- Flexible seal between piston and cylinder of an air spring. It must roll without sliding friction, so that small floor vibrations are not passed on.
- Datum: the piston's underside, z = 0, with the piston fully down.
- Piston: 68.8 mm diameter at the bottom, flaring upward at 8° a side, with a 4 mm edge radius. Its underside and a cup grip the inner edge: 1 mm apart, and 2.4 mm in a groove from 50.5 to 59.5 mm diameter. A 47.8 mm spigot passes through.
- Cylinder: 94 mm bore with a 2 mm lip radius. The outer edge lies on a face at z = 29, under a gap of 0.8 mm out to 110 mm diameter and 2.4 mm from there to 120 mm.
- Motion: 16 mm up; the piston also rocks by 1.75°.
- Air up to 0.7 MPa from below, 5 to 40 °C. A woven ply, 0.25 mm thick and already shaped, is supplied to carry the tension.
- 400 a year.

Rolling needs spare length. In a straight line, the two clamped edges are about 43 mm apart, but the path under the piston, up its side, over the fold and round the lip is about 63 mm. The diaphragm is therefore compression moulded with its fold, in the shape it has with the piston down.

Nitrile is airtight and flexible at room temperature. The sheet is 1 mm thick, including the ply. The ply lies on the side toward the metal, so air presses the rubber onto it. In the fold the tension is 0.7 MPa × 4.6 mm = 3.2 N/mm, which would stretch plain rubber.

Each edge has a 3 mm bead. In its 2.4 mm gap it is squeezed by 20%, which seals, and it is too thick to be pulled out through the narrower gap beside it. The ply ends inside the beads and is anchored there.

The hole is 52 mm, clear of the spigot, and the outside is 119 mm. The mould parts beside the beads, which keeps flash off the fold and the sealing faces.

The model, in build123d:

```python
"""Diaphragm. Moulded onto its fabric with its fold, as it lies with the piston down; its origin is the piston's underside."""

from math import cos, radians, sin, tan
from build123d import *

FLANGE_T = 12
FLANGE_Z = 523
ROOF_Z = FLANGE_Z + FLANGE_T
ROOF_T = 8
CLAMP_Z = ROOF_Z + ROOF_T
CYLINDER_D, PISTON_D, PISTON_TAPER = 94, 79.5, 8  # the taper stiffens a spring in step with its load, which steadies a tall payload
RECESS_H = 4
CLAMP_LIP_R = 2
DIAPHRAGM_T = 1
DIAPHRAGM_D = 119
DIAPHRAGM_HOLE = 52
FABRIC_T = 0.25
BEAD = 3
PISTON_Z = 510
PISTON_H = 38
PISTON_EDGE_R = 4
PISTON_FOOT_R = PISTON_D / 2 - PISTON_H * tan(radians(PISTON_TAPER))
DIAPHRAGM_RIM = CLAMP_Z - RECESS_H - PISTON_Z
FOLD_Z = CLAMP_Z - RECESS_H + DIAPHRAGM_T + CLAMP_LIP_R  # the piston rocks about the middle of the diaphragm's fold


def fold_section(t, inner, outer):
    """A layer t thick under the diaphragm's outer face, between two diameters."""
    bore, fold_z, taper = CYLINDER_D / 2, FOLD_Z - PISTON_Z, radians(PISTON_TAPER)
    corner, rim = PISTON_FOOT_R - PISTON_EDGE_R * tan(radians(45 - PISTON_TAPER / 2)), fold_z - CLAMP_LIP_R
    fold_r = ((bore - PISTON_FOOT_R) * cos(taper) - fold_z * sin(taper)) / (1 + cos(taper))
    with BuildSketch(Plane.XZ) as section:
        with BuildLine():
            Polyline((corner, -t), (inner / 2, -t), (inner / 2, 0), (corner, 0))
            for side in (0, t):
                edge = CenterArc((corner, PISTON_EDGE_R), PISTON_EDGE_R + side, 270, 90 - PISTON_TAPER)
                fold = CenterArc((bore - fold_r, fold_z), fold_r - side, 0, 180 - PISTON_TAPER)
                Line(edge @ 1, fold @ 1)
                CenterArc((bore + CLAMP_LIP_R, fold_z), CLAMP_LIP_R + side, 180, 90)
            Polyline((bore + CLAMP_LIP_R, rim - t), (outer / 2, rim - t), (outer / 2, rim), (bore + CLAMP_LIP_R, rim))
        make_face()
    return section.sketch


def make_diaphragm_fabric():
    """One ply of woven polyester bears the pressure. It lies on the side away from the air, and ends inside both beads"""
    section = fold_section(FABRIC_T, DIAPHRAGM_HOLE + BEAD, DIAPHRAGM_D - BEAD)
    with BuildPart() as fabric:
        revolve(section, Axis.Z)
    return fabric.part


section, fabric = fold_section(DIAPHRAGM_T, DIAPHRAGM_HOLE, DIAPHRAGM_D), make_diaphragm_fabric()
with BuildPart() as diaphragm:
    revolve(section, Axis.Z)
    with BuildSketch(Plane.XZ):
        with Locations(((DIAPHRAGM_D - BEAD) / 2, DIAPHRAGM_RIM + BEAD / 2), ((DIAPHRAGM_HOLE + BEAD) / 2, BEAD / 2 - DIAPHRAGM_T)):
            Rectangle(BEAD, BEAD / 2, align=(Align.CENTER, Align.MAX))
            Circle(BEAD / 2)
    revolve(axis=Axis.Z)
    add(fabric, mode=Mode.SUBTRACT)

result = diaphragm.part
```
